This cap closes the front of an underwater thruster, brings in its cable and holds its motor driver. All distances are from the end face of the thruster's tube.

- Tube 52 outside, bore 46; the bore is 46.8 wide for the first 4.9. O-ring of 1.5 cord, 7 inside.
- Three holes for M3 screws in the tube, 3 inside the end.
- Cable penetrator M10 × 1 on the axis, thread 8 long, sealing on a face 14 across flats.
- Round driver board of 42, on two M3 posts 35 apart, 6 high with 6 mm studs. Two soft pads, 6 × 9, at 17.2 from the axis take the board's heat into the cap; free height 7.
- The cap faces the incoming water.
- 300 m of sea water, 3 MPa; 180 a year.

The driver's heat has to reach the water through this piece, so it is aluminium 6061-T6 and solid where the pads press. It is turned in two set-ups, drilled in a jig and hard anodised.

Its plug is 9 long. The inner face is a flat ring between 26 and 46 in diameter: the posts and both pads stand on it, and the 6 mm posts squeeze the 7 mm pads by a seventh. Inside the ring, a recess of 26 gives the cable's cores room to turn out to the board.

The O-ring groove lies behind the screw holes. The plug follows the tube's wider mouth, so the ring passes the holes loosely and is squeezed only on the ramp beyond them.

Outside, the cap stands 16 proud with a 14 mm radius toward the flow, leaving a flat of 24 for the penetrator's seal. The M10 thread runs through 18 mm of metal, which also makes the end stiff against the pressure.

CAD program (CadQuery, mm):

```python
"""Nose cap."""

import cadquery as cq

POD_D = 52
POD_BORE = 46
NOSE_L = 16
STUD = 6
DRIVER_PCD = 35
SPIGOT, RING_IN, SCREW_IN, SLIP = 9, 7, 3, 0.05  # a cover's plug: its length, O-ring and screws from the shoulder, play
RELIEF, RAMP = 0.8, 1.1  # a plug's bore is wider as far as its screw holes go, and squeezes the O-ring on a 20 degree ramp behind them
PITCH = {3: 0.5}
CORD = 1.5
EDGE = 0.4
NOSE_R = 14


def tapped(plane, m, depth):
    """A blind thread, with its core hole two pitches deeper."""
    thread = plane.circle(m / 2).extrude(depth)
    core = plane.circle((m - PITCH[m]) / 2).extrude(depth + 2 * PITCH[m])
    return thread.union(core)


plug_r = (POD_BORE - SLIP) / 2
shoulder_r = (POD_BORE + RELIEF - SLIP) / 2
# an O-ring groove: the cord is squeezed by a fifth
root_r = (POD_BORE - 1.6 * CORD) / 2
half = CORD * 2 / 3
seat = RING_IN - 1

nose = (
    cq.Workplane("XZ")
    .moveTo(5, -2)  # bore M10 x 1
    .lineTo(13, -2)
    .lineTo(13, -SPIGOT + EDGE)
    .lineTo(13 + EDGE, -SPIGOT)
    .lineTo(plug_r - 0.3, -SPIGOT)
    .lineTo(plug_r, -SPIGOT + 0.3)
    .lineTo(plug_r, -RING_IN - half)
    .lineTo(root_r, -RING_IN - half)
    .lineTo(root_r, -RING_IN + half)
    .lineTo(plug_r, -RING_IN + half)
    .lineTo(plug_r, -seat + 0.2)
    .lineTo(shoulder_r, -seat + RAMP + 0.2)
    .lineTo(shoulder_r, 0)
    .lineTo(POD_D / 2 - EDGE, 0)
    .lineTo(POD_D / 2, EDGE)
    .lineTo(POD_D / 2, NOSE_L - NOSE_R)
    .tangentArcPoint((POD_D / 2 - NOSE_R, NOSE_L), relative=False)
    .lineTo(5, NOSE_L)
    .close()
    .revolve(360, (0, 0, 0), (0, 1, 0))
)

screw = tapped(cq.Workplane("ZY", origin=((POD_BORE + RELIEF) / 2, 0, -SCREW_IN)), 3, 6.2)
for angle in (0, 120, 240):
    nose = nose.cut(screw.rotate((0, 0, 0), (0, 0, 1), angle))

for y in (DRIVER_PCD / 2, -DRIVER_PCD / 2):
    nose = nose.cut(tapped(cq.Workplane("XY", origin=(0, y, -SPIGOT)), 3, STUD + 1))

result = nose
```
